A survey boat's steerable motor pod hangs on this upright, which turns with it. Distances are down from its top. Two ball bearings, 25 mm bore and 7 mm wide, start at 38 and 181 mm; a steering hub sits at 14 to 36 mm, and a collar at 192 to 208 mm. The pod's socket, 25.45 mm bore, begins at 386 mm and has its seat at 416 mm; a split zinc anode for a 1 inch shaft grips above it, at 368 to 382 mm. Hub, collar and pod are keyed from both sides by set screws with 4 mm points, at 25, 199.6 and 398 mm. A 9 mm cable runs inside, into a connector cap with a 20 mm plug, 6 mm deep, at the top. Thrust is 145 N either way at 458 mm, in salt water; 40 a year.

The cable wants a tube, and the bearings want an accurate surface. I start from 25.4 mm 6061-T6 tube with a 3.175 mm wall, sawn to 416 mm, and grind it.

The top 208 mm is ground to 24.94 mm, so bearings, hub and collar slide on from above with room for hard anodising. Below that it is ground to 25.34 mm, to fill the pod's socket and the anode.

Thrust acts 274 mm below the middle of the lower bearing: 145 N x 0.274 m = 40 N m. The section modulus there is 1,005 mm³, so the stress is 40 MPa, far below yield. The 4.3 mm holes for the screw points lie at the sides. The pod turns with the leg, so thrust always bends it fore and aft, and the holes stay where bending stress is least.

The 19.05 mm bore passes the cable easily. It is opened to 20 mm for the top 8 mm, to seat the cap. Hard anodising protects it from salt and wear, except for a band under the anode, which is left bare so that the zinc makes contact.

The model, in FreeCAD:

```python
"""Leg. z runs up, and its zero lies 58 mm below the leg's top."""

import FreeCAD as App
import Part
from FreeCAD import Vector

LEG_D = 25.4
LEG_WALL = 3.175
LEG_TOP = 58
LEG_FOOT = -358
LEG_SEAT, LEG_SHANK, LEG_STEP = 24.94, 25.34, -150  # ground above and below the step, with room for the anodising
BLOCK_Z = (-58, 20)
BOSS_FOOT = -130
SPACER_H = 2
END_PLAY = 1.2  # the lower bearing slides on the leg, as sun and water lengthen the bearings' nylon housing by 0.8 at most
WAVE_WASHER = (25.5, 31, 0.4)
HUB_H = 22
COLLAR_H = 16
HUB_Z = BLOCK_Z[1] + SPACER_H
COLLAR_Z = BOSS_FOOT - SPACER_H - END_PLAY - WAVE_WASHER[2] - COLLAR_H
POD_SCREW_Z = LEG_FOOT + 18
SIDES = (-1, 1)  # starboard, port


def turn(points):
    """Revolve a closed outline of (radius, z) points about the z axis."""
    wire = Part.makePolygon([Vector(r, 0, z) for r, z in points + points[:1]])
    return Part.Face(wire).revolve(Vector(0, 0, 0), Vector(0, 0, 1), 360)


def post(d, z0, z1, at, way):
    """A cylinder from z0 to z1, measured from a point along a direction."""
    return Part.makeCylinder(d / 2, z1 - z0, at + way * z0, way)


LEG_SCREWS = [(Vector(s * d / 2, 0, z), Vector(s, 0, 0)) for d, z in ((LEG_SEAT, HUB_Z + HUB_H / 2), (LEG_SEAT, COLLAR_Z + COLLAR_H / 2), (LEG_SHANK, POD_SCREW_Z)) for s in SIDES]
LEG_BORE, LEG_KEY = LEG_D - 2 * LEG_WALL, 4.3
CAP_SEAT = 20
CAP_DEPTH = 6
CAP_FLOOR = LEG_TOP - CAP_DEPTH - 2

leg = turn([
    (LEG_BORE / 2, LEG_FOOT),
    (LEG_SHANK / 2, LEG_FOOT),
    (LEG_SHANK / 2, LEG_STEP),
    (LEG_SEAT / 2, LEG_STEP),
    (LEG_SEAT / 2, LEG_TOP),
    (CAP_SEAT / 2, LEG_TOP),
    (CAP_SEAT / 2, CAP_FLOOR),
    (LEG_BORE / 2, CAP_FLOOR),
])
keys = [post(LEG_KEY, -LEG_WALL - 1, 1, at, way) for at, way in LEG_SCREWS]  # the dog points of the set screws key hub, collar and pod

result = leg.cut(keys)
Part.show(result)
```
